- Each front leg of a reach truck is a closed box, 100 mm wide, 250 high and 1085 long. This part supplies its inner wall and its bottom.
- The other half, an angle of 8 mm steel, supplies the outer wall and the top. Its outer wall has a window 126 high, from 17 above the leg's underside, at mid-length.
- A roller rail 122 high lies flat against the inner wall, its middle 82.5 above the leg's underside.
- A scanner in that window is held by two M6 button-head screws from below, 58 from the inner wall's outside, 14 to either side of mid-length. Screws and key must pass the bottom.
- Load: bending of up to 10 kN m in the leg, shocks included.
- The rear end meets a steel plate. The front end stays open, behind the load wheel.
- 240 a year, for left and right.

Two angles make a box with only two long seams, and each needs a single bend. This one is 8 mm S355, laser-cut flat and bent once on the brake.

The wall is 242 mm high and the bottom 92 wide. Their edges butt against the inside of the other angle, so the box is flush outside, where both seams are welded.

The weakest section is at mid-length, where the window opens the outer wall and a hole pierces the bottom. With both bends' radii allowed for, the box keeps about 32.4 × 10⁶ mm⁴ there, with the bottom 140 mm from the neutral axis, so 10 kN m gives 43 MPa.

The bend's outside radius is 24 mm. The rail begins 21.5 above the underside, where the wall is only 0.1 mm off flat, so it still seats.

Two 15 mm holes pass the 10.5 mm screw heads and their key. They lie symmetrically about mid-length, so one piece turned end for end serves both legs.

The part in CadQuery (millimetres):

```python
"""Leg angle."""

import cadquery as cq

HALF = 545
GROUND = 60
HEAVY = 20
WALL = 8
BAY_DEPTH = 450
BULK_FRONT = BAY_DEPTH + HEAVY
SCANNER_HOLES = [(-14, 22), (14, 22)]
LEG_W = 100
LEG_TOP = 310
LEG_END = 1555
LEG_X = HALF - LEG_W
FLANK_SCANNER = (HALF - 20, (BULK_FRONT + LEG_END) / 2)
LEG_MID = (LEG_X + LEG_W / 2, (GROUND + LEG_TOP) / 2)
FLANK_HOLES = [(FLANK_SCANNER[0] - LEG_MID[0] - y, x) for x, y in SCANNER_HOLES]  # from the middle of the leg
LEG_ANGLE_PATH = [(-LEG_W / 2, LEG_TOP - LEG_MID[1] - WALL), (-LEG_W / 2, GROUND - LEG_MID[1], 3 * WALL), (LEG_W / 2 - WALL, GROUND - LEG_MID[1])]


def make_leg_angle():
    """The leg's inner wall and bottom; two seams close the box. Drawn about the middle of the box: x toward the outer wall, y up, z along the leg."""
    (left, top), (_, bottom, bend), (right, _) = LEG_ANGLE_PATH
    angle = (
        cq.Workplane("XY")
        .moveTo(left, top)
        .lineTo(left, bottom + bend)
        .tangentArcPoint((bend, -bend))
        .lineTo(right, bottom)
        .lineTo(right, bottom + WALL)
        .lineTo(left + bend, bottom + WALL)
        .tangentArcPoint((WALL - bend, bend - WALL))
        .lineTo(left + WALL, top)
        .close()
        .extrude((LEG_END - BULK_FRONT) / 2, both=True)
    )
    # lets the scanner's screws and their key in
    holes = (
        cq.Workplane("XZ", origin=(0, bottom, 0))
        .pushPoints(FLANK_HOLES)
        .circle(15 / 2)
        .extrude(-WALL)
    )
    return angle.cut(holes)


result = make_leg_angle()
```
